- Spreads the load of eight screws that hold a strain wave gear's flexible cup to its output hub.
- Datum: gear axis, and the top of the cup's boss.
- Boss: 34 mm outside, 20 mm bore, 2.4 mm thick.
- Screws: M4 button heads on a 27 mm circle, 7.6 mm across and 2.2 mm high.
- Above: screw heads on the input side turn on a 26 mm circle, 4.45 mm above the boss.
- Around: the cup's wall, 49.8 mm inside.
- The screws must hold 60 N m by friction.
- Runs in grease. 180 a year.

Friction has to carry 60 N m at 13.5 mm radius, which is 4,440 N. At a friction coefficient of 0.15 each screw must pull about 3.7 kN, and that puts 125 MPa under its head. Stainless 304 takes this without the heads sinking in.

One ring under all eight heads replaces eight loose washers, which could tip over the boss's edge. It is 35 mm outside and 16 mm inside, so it supports the full width of every head.

Height decides the thickness. At 1.5 mm, the heads end 3.7 mm above the boss and 0.75 mm below those that turn over them. A 2.5 mm washer would let them collide. The ring is flat with plain 4.5 mm holes, so I laser-cut it from sheet.

CAD program (CadQuery, mm):

```python
"""Flexspline washer."""

import math
import cadquery as cq

FLEX_PCD = 27
WASHER_T, WASHER_OD, WASHER_ID = 1.5, 35, 16
CLEAR = {3: 3.4, 4: 4.5, 5: 5.5, 6: 6.6}


def sin(degrees):
    return math.sin(math.radians(degrees))


def cos(degrees):
    return math.cos(math.radians(degrees))


def polar(r, angle):
    return r * sin(angle), r * cos(angle)


def circle_of(pcd, count, first=0):
    return [polar(pcd / 2, first + 360 * k / count) for k in range(count)]


FLEX_POINTS = circle_of(FLEX_PCD, 8, 22.5)


result = (
    cq.Workplane("XY")
    .circle(WASHER_OD / 2)
    .circle(WASHER_ID / 2)
    .pushPoints(FLEX_POINTS)
    .circle(CLEAR[4] / 2)
    .extrude(WASHER_T)
)
```
